This part closes the rod end of a cylinder that swings the boom, guides its rod and keeps oil in and grit out. The rod is 64.8 mm in diameter. The cylinder ends in a steel collar, 160 mm outside and 110.2 mm in the bore; take its outer face as datum. At full stroke a stop tube on the piston, 87 mm across, comes to 65 mm inside that face, and must not touch. Rated pressure is 250 bar on the rod side. The collar can be drilled and tapped to suit, up to 26 mm of thread. Seals to house: a rod seal 65 x 80 x 10, a wiper 65 x 73 x 6 whose lip must stand free, and a 4 mm O-ring with a 1.4 mm back-up ring. Volume: 80 a year.

Oil pushes on the ring between bore and rod: 6,220 mm² x 25 N/mm² = 155 kN. Ten M10 screws on a 136 mm circle share it, 15.5 kN each, through a flange 160 mm across and 30 mm thick.

I turn it from continuous-cast ductile iron, which is sound under pressure and runs well against a chromed rod, so it needs no separate guide bush. A spigot of 110.1 mm centres it in the collar. It is 60 mm long, which leaves 5 mm before the stop tube.

The 65 mm bore guides the rod over about 62 mm before the seal groove. Outside the seal comes the wiper, with the bore opened to 70 mm beyond it so that the lip stands free and sheds grit. The O-ring groove, 6.8 mm wide, takes the cord and its back-up ring near the spigot's inner end.

The model, in CadQuery:

```python
"""Small gland. z = 0 is the spigot's inner end and z runs outward along the rod; the collar's outer face lies at z = 90."""

import cadquery as cq

BORE = 110
ROD = 65
HEAD = 160
CIRCLE = 136
SCREWS = 10
SCREW = 10
FLANGE = 30
SPIGOT = 60
CORDS = (10,)
HONE = 0.2
ROD_SEAL = (7.5, 10)
WIPER = (4, 6)
CORD = 4
BACK_UP = 1.4
WIPER_RELIEF = 5


def disc(d, z, length):
    return cq.Workplane("XY", origin=(0, 0, z)).circle(d / 2).extrude(length)


def cord_groove(cord):
    """Depth and width; it squeezes an O-ring by a fifth."""
    return 0.8 * cord, 1.35 * cord


CORD_GROOVE = cord_groove(CORD)
ROD_SEAL_AT = 28
WIPER_IN = 3
WIPER_GROOVE = WIPER[1] + 0.5


def make_small_gland():
    """Outside is a groove for each O-ring with its back-up ring; this gland has one.
    Inside, from the inner end: guide, rod seal, wiper and the relief for its lip."""
    length = SPIGOT + FLANGE
    inner_edge = cq.selectors.RadiusNthSelector(0)

    spigot = disc(BORE + HONE - 0.1, 0, SPIGOT).faces("<Z").edges().chamfer(1)
    for z in CORDS:
        root = BORE + HONE - 2 * CORD_GROOVE[0]
        groove = (
            cq.Workplane("XY", origin=(0, 0, z))
            .circle(HEAD / 2)
            .circle(root / 2)
            .extrude(CORD_GROOVE[1] + BACK_UP)
        )
        spigot = spigot.cut(groove)
    flange = disc(HEAD, SPIGOT, FLANGE).faces(">Z").edges().chamfer(2)

    gland = (
        spigot.union(flange)
        .cut(disc(ROD, 0, length))
        .cut(disc(ROD + 2 * ROD_SEAL[0], length - ROD_SEAL_AT, ROD_SEAL[1] + 1))
        .cut(disc(ROD + 2 * WIPER[0], length - WIPER_IN - WIPER_GROOVE, WIPER_GROOVE))
        .cut(disc(ROD + WIPER_RELIEF, length - WIPER_IN, WIPER_IN))
    )
    gland = gland.faces("<Z").edges(inner_edge).chamfer(0.5)
    gland = gland.faces(">Z").edges(inner_edge).chamfer(0.5)

    screws = (
        cq.Workplane("XY", origin=(0, 0, length))
        .polarArray(CIRCLE / 2, 180 / SCREWS, 360, SCREWS)
        .circle((SCREW + 1) / 2)
        .extrude(-(FLANGE + 2))
    )
    return gland.cut(screws)


result = make_small_gland()
```
